Each half of a van's rear axle is a steel tube that bolts to the end face of an aluminium gear case. This part joins the tube to that face.

- Tube: 60 mm outside diameter, its end level with the gear case's face
- Gear case: four plain 11 mm holes on a 104 mm circle, at 45° to the vertical
- The case's face: an 84 mm round with a lobe of 11.7 mm radius about each hole; it ends 48.5 mm above and below the middle
- M10 screws come from inside the case and reach 13 mm beyond its face; no nut can be held behind
- The joint is sealed with liquid gasket against oil
- Bending moment 0.77 kN m at rest with full load, three times that in a pothole
- Wet, salted roads outside
- Quantity: 3,000 a year

Since the screws come from inside the case, the thread has to be in the flange. I take 12 mm plate in S355, which gives M10 1.2 diameters of thread, and the screw shows 1 mm at the back. The 60.3 mm bore slides over the tube for welding.

The outside is 124 mm, which leaves 5 mm of metal beyond each thread. The case's face ends short of that, so when the axle bends, the flange tips about the edge of two lobes, 48.5 mm from the middle, and the two far screws pull 4.43 kN each at rest. They stand 22 mm from the tube's surface. Over a quarter of the tube's circumference, 47 mm, that bends the plate to 86 MPa. In a pothole it reaches 259 MPa. In S235, with a yield of 235, the flange would stay bent, hence the S355, which yields at 355 MPa.

It is a plain ring: laser cut, tapped, welded to the tube and powder coated with it. The threads, and the joint face only where the case's face covers it, are masked from the powder, which would block the threads and let the screws slacken. The rest of that side is coated, since it lies open to the salt.

CAD program (CadQuery, mm):

```python
"""Inner flange. z runs outward along the axle from the van's middle plane; the gear case's face is at z = 75."""

import cadquery as cq

AXLE_TUBE = (60, 4)
FLANGE_T = 12  # plate in S355; S235 would stay bent after a pothole
HOUSING_D = 124
HOUSING_PCD = 104
CASE_FACE = 75


result = (
    cq.Workplane("XY", origin=(0, 0, CASE_FACE))
    .circle(HOUSING_D / 2)
    .circle((AXLE_TUBE[0] + 0.3) / 2)
    .extrude(FLANGE_T)
    .cut(
        cq.Workplane("XY", origin=(0, 0, CASE_FACE - 1))
        .polarArray(HOUSING_PCD / 2, 45, 360, 4)
        .circle(10 / 2)
        .extrude(FLANGE_T + 2)
    )
)
```
